An underwater vehicle of 32 kg needs a lower longitudinal member on each side, four a year. Measured from its front end, two crossmembers 20 mm square butt against its inner face at 10 and 675 mm, and three uprights of the same section stand on it at 30, 350 and 655 mm; all five have M5 threads in their ends. A runner is screwed on from below with M5 screws at 70, 300 and 560 mm. A cap with a peg of 4.3 mm is pressed into each end. Half the vehicle's weight, 160 N, rests on the member in air. It works in fresh and salt water, and users will want to add equipment later.

Later additions decide the section: 20 x 20 mm slotted profile in 6063-T6 takes a nut anywhere along its 6 mm slots. The runner's three screws therefore need no holes here.

The rail is sawn to 685 mm, which ends it flush with the outer faces of both crossmembers. Five holes of 5.5 mm go right through: two crosswise for the crossmembers and three vertical for the uprights. Their screws pass through the rail into the neighbours' end threads, so each joint needs one through screw, and a corner bracket can be added in the slots. The crosswise and vertical holes are at least 20 mm apart along the rail, so the screws never meet at the centre.

The extruded core of 4.2 mm holds the end caps' 4.3 mm pegs by a 0.1 mm press. With so few rails a year, a saw and a drill jig are all the equipment needed. Black anodising after drilling slows corrosion in salt water, but where it is scratched, the stainless screws make the aluminium pit. The zinc anodes on the rear crossmember prevent that only through metal contact, and the anodic film insulates. So the film is scraped off both the rail and the rear crossmember where they butt, and a meter must show contact between rail and zinc before the vehicle goes into the sea.

The part in FreeCAD (millimetres):

```python
"""Side rail, drawn on end: z runs aft from the middle of its front end, x to port and y down.
The holes along PORT are thus the crosswise ones, those along AFT the vertical ones."""

import FreeCAD as App
import Part
from FreeCAD import Vector

BAR = 20
SLOT_W, SLOT_LIP, SLOT_ROOM, SLOT_DEEP, SLOT_KNEE, CORE_D = 6.2, 1.8, 11, 6.1, 3.4, 4.2
BOW, STERN = -340, 345
BOW_Y, STERN_Y = BOW + BAR / 2, STERN - BAR / 2
ARCH_Y, MID_POST_Y, STERN_POST_Y = BOW_Y + BAR, 10, STERN_Y - BAR
CLEAR = {3: 3.4, 4: 4.5, 5: 5.5, 6: 6.6}
PORT, AFT = Vector(1, 0, 0), Vector(0, 1, 0)

HALF = BAR / 2
SLOT_FLOOR = SLOT_ROOM / 2 - (SLOT_DEEP - SLOT_KNEE)
SLOT_SIDE = [(HALF, -HALF + 0.5), (HALF, -SLOT_W / 2), (HALF - SLOT_LIP, -SLOT_W / 2), (HALF - SLOT_LIP, -SLOT_ROOM / 2),
             (HALF - SLOT_KNEE, -SLOT_ROOM / 2), (HALF - SLOT_DEEP, -SLOT_FLOOR)]
PROFILE = [(round(c * u - s * v, 2), round(s * u + c * v, 2)) for c, s in ((1, 0), (0, 1), (-1, 0), (0, -1))
           for u, v in SLOT_SIDE + [(u, -v) for u, v in SLOT_SIDE[::-1]]]


def across(centre, way):
    return Part.makeCylinder(CLEAR[5] / 2, BAR + 1, centre - way * HALF, way)


RAIL_L = STERN - BOW
POST_YS = (ARCH_Y, MID_POST_Y, STERN_POST_Y)
SIDE_RAIL_HOLES = [across(Vector(0, 0, y - BOW), PORT) for y in (BOW_Y, STERN_Y)] + [across(Vector(0, 0, y - BOW), AFT) for y in POST_YS]

outline = Part.makePolygon([Vector(u, v, 0) for u, v in PROFILE + PROFILE[:1]])
part = Part.Face(outline).extrude(Vector(0, 0, RAIL_L))
part = part.cut(Part.makeCylinder(CORE_D / 2, RAIL_L))
for hole in SIDE_RAIL_HOLES:
    part = part.cut(hole)

result = part
Part.show(result)
```
